- Left half of a glowing band over the crown of a delivery robot, between its front shell and its rear liner. 20 a year.
- Datum (mm): floor under the axle's middle; x right, y ahead.
- Outer surface: flush with a crown that slopes at 41 degrees through y=0, z=1054, bows down toward the sides, and turns over a shoulder of radius 82 into a flank near x=-237.
- It runs from the other half at x=0 down to z=950. Over the crown it fills y=-4 to 20.
- Light: an LED strip, 6 × 1.6, which bends edgewise to radius 15 at the least. No lamp may be seen, only an even glow.
- The front shell's foam seal, squeezed by 2, presses on the whole front edge.
- A strap notch, 30 wide, cuts in at x=-143 as far as y=0.
- It is glued onto a rail of the liner, whose top lies 4.1 below the outer surface. The rail runs from the middle to x=-169, and its front is at y=17.

The band is doubly curved, hollow behind and needed 20 times a year, so it is printed. Natural nylon is milky: 4 mm thick it hides what lies behind, and 2 mm thick it lets light through.

So the wall is 4, and a groove behind it leaves a 2 mm skin over the strip. On the flank the groove is 8 wide, 1 more than the strip on each side; along the sloping crown it is 8 / cos 41° = 10.6 wide, 2.3 more on each side. It runs on without a break from the middle over the shoulder. There it bends the strip edgewise at about radius 30, twice its limit.

A strip that bends edgewise commonly has single lamps about 17 apart, and they blend only behind about as much depth; against a skin of 2 they would show as a row of spots. The rail, 4.1 below the outer surface, leaves no room for more depth. So the strip's designer is asked for light points at most 2 apart under a continuous milky layer, with the same section and the same edgewise bend: these blend within the skin. The strip is not yet changed, so the glow is not yet even; the arch is made only once such a strip is settled.

A groove closed 3 mm beside the middle, with 1 of play, would leave 8 unlit between the strips of the two halves, and a dark gap in the glow. So it is open at the middle. The right half is asked to do the same, and each strip to begin within 0.5 of the middle.

A thin curved band would give way to the seal. A rib 2.5 thick along the front edge, reaching 16 in from the outer surface, stiffens it there. Each half stops 0.1 short of the middle; milky silicone fills the joint of 0.2, so that neither rain gets in nor a bright line shows. The rear and lower edges leave 0.6 for their seams.

The model, in FreeCAD:

```python
"""Left light arch."""

import math

import FreeCAD as App
import Part
from FreeCAD import Vector

SIDES = (-1, 1)


def tan(degrees):
    return math.tan(math.radians(degrees))


WALL = 4
SEAM = 1.2
SKIRT_HALF = 253
WAIST_Z, WAIST_OUT, LEAN = 220, 5, 1.5  # the upper body stands out at the waist, and leans in from there
BROW_Z = 443
BOW, SHOULDER_R, HOOD_SLOPE, HOOD_Z = 28, 82, 41, 1054  # the hood's slope passes HOOD_Z over the axle
CHEEK_DRAFT = 1.2
CHEEK_FLUSH_Y = 215
LINER_EDGE_Y, HOOD_SEAM_Y = -4, 20  # the light arch lies between these


def on_hood(y, radius=0):
    return (y, HOOD_Z + y * tan(HOOD_SLOPE), radius)


HOOD = [(360, 400, 0), on_hood(360), on_hood(-330), (-330, 400, 0)]
GREY = [(-330, BROW_Z, 0), (-192, BROW_Z, 200), (-10, 380, 200), (152, 380, 110), (228, 505, 150), (228, 770, 600), (128, 975, 120), (HOOD_SEAM_Y, 1035, 14), (HOOD_SEAM_Y, 1400, 0), (-330, 1400, 0)]
LIGHT = [(200, 950, 0), (128, 950, 20), (90, 980, 100), (LINER_EDGE_Y, 1024, 10), (LINER_EDGE_Y, 1400, 0), (200, 1400, 0)]
NOTCH_R = 15
NOTCH_HOOD_X = 143
HOOD_NOTCH_Y = 0  # the bottom of the notches in the hood
ARCH_SKIN = 2
ARCH_RIB = 16
ARCH_RIB_T = 2.5
LIGHT_EDGE = 4
LIGHT_W = 6
LIGHT_PLAY = 1


def half_width(z):
    return SKIRT_HALF + WAIST_OUT - (z - WAIST_Z) * tan(LEAN)


def rounded(before, corner, after, radius):
    """Start, middle and end of the arc that rounds a corner."""
    back, on = (before - corner).normalize(), (after - corner).normalize()
    half = back.getAngle(on) / 2
    reach = radius / math.tan(half)
    return corner + back * reach, corner + (back + on).normalize() * (radius * (1 / math.sin(half) - 1)), corner + on * reach


def drawn_in(before, corner, after, radius, inset):
    """A corner and its radius, moved in by inset from both its sides."""
    into, on = (corner - before).normalize(), (after - corner).normalize()
    turn = into.cross(on).x  # negative at a hollow corner
    return corner + (on - into) * (inset / turn), radius - math.copysign(inset, turn) if radius else 0


def outline(corners, inset=0.0, x=0.0):
    """A wire across x from corners (y, z, radius), drawn in by inset all round."""
    if sum((b[0] - a[0]) * (b[1] + a[1]) for a, b in zip(corners, [*corners[1:], corners[0]])) > 0:
        corners = corners[::-1]
    spots = [Vector(x, y, z) for y, z, _ in corners]
    radii = [radius for _, _, radius in corners]
    count = len(spots)
    if inset:
        moved = [drawn_in(spots[k - 1], spots[k], spots[(k + 1) % count], radii[k], inset) for k in range(count)]
        spots = [spot for spot, _ in moved]
        radii = [radius for _, radius in moved]
    bends = [rounded(spots[k - 1], spots[k], spots[(k + 1) % count], radii[k]) if radii[k] else (spots[k],) for k in range(count)]
    edges = []
    for bend, following in zip(bends, [*bends[1:], bends[0]]):
        if len(bend) > 1:
            edges.append(Part.Arc(*bend).toShape())
        edges.append(Part.LineSegment(bend[-1], following[0]).toShape())
    return Part.Wire(edges)


def across(corners, inset=0.0):
    """A side view drawn right across the robot."""
    return Part.Face(outline(corners, inset, -300)).extrude(Vector(600, 0, 0))


def side_edges(part, keep):
    """The edges round the two flat sides whose middles pass the test."""
    sides = [face for face in part.Faces if isinstance(face.Surface, Part.Plane) and abs(face.normalAt(0, 0).x) > 0.99]
    return [edge for face in sides for edge in face.Edges if keep(edge.CenterOfMass)]


def hood(inset):
    """The crown's rear slope, running straight on.

    Lofted across the robot with a bow, between the leaning sides, its shoulders rounded.
    """
    reach = half_width(0) + 4
    sections = [outline(HOOD, inset + BOW * (x / reach) ** 2, x) for x in (-reach, 0, reach)]
    part = Part.makeLoft(sections, True, False, False, 8)
    for side in SIDES:
        normal = Vector(side, -tan(CHEEK_DRAFT), tan(LEAN)).normalize()
        base = Vector(side * half_width(0), CHEEK_FLUSH_Y, 0) - normal * inset
        part = part.cut(Part.makeCylinder(2000, 200, base, normal))
    return part.makeFillet(SHOULDER_R - inset, side_edges(part, lambda p: p.z > 1000 and abs(p.y) < 280))


def hood_notch():
    """The round bottom of a strap notch, all of it that reaches the arch."""
    return Part.makeCylinder(NOTCH_R, 100, Vector(NOTCH_HOOD_X, HOOD_NOTCH_Y - NOTCH_R, 1000))


def light_band(gap):
    """The band of the arch that the light bar lies behind."""
    # right through the middle: a closed end would leave a dark gap between the halves
    band = across(GREY, LIGHT_EDGE - gap).cut(across(GREY, LIGHT_EDGE + LIGHT_W + gap))
    return band.common(across(LIGHT, LIGHT_EDGE - gap))


def make_right_light_arch():
    arch = hood(0).common(across(GREY)).common(across(LIGHT, SEAM / 2))
    arch = arch.common(Part.makeBox(300, 600, 600, Vector(0.1, -300, 900)))  # in two halves
    arch = arch.cut(hood(ARCH_RIB))
    # a rib stays along the front edge, and stiffens the arch against the shell's seal
    arch = arch.cut(hood(WALL).common(across(GREY, ARCH_RIB_T)))
    arch = arch.cut(hood_notch())
    # a groove for the light bar leaves a thin skin
    return arch.cut(hood(ARCH_SKIN).common(light_band(LIGHT_PLAY)))


result = make_right_light_arch().mirror(Vector(0, 0, 0), Vector(1, 0, 0))
Part.show(result)
```
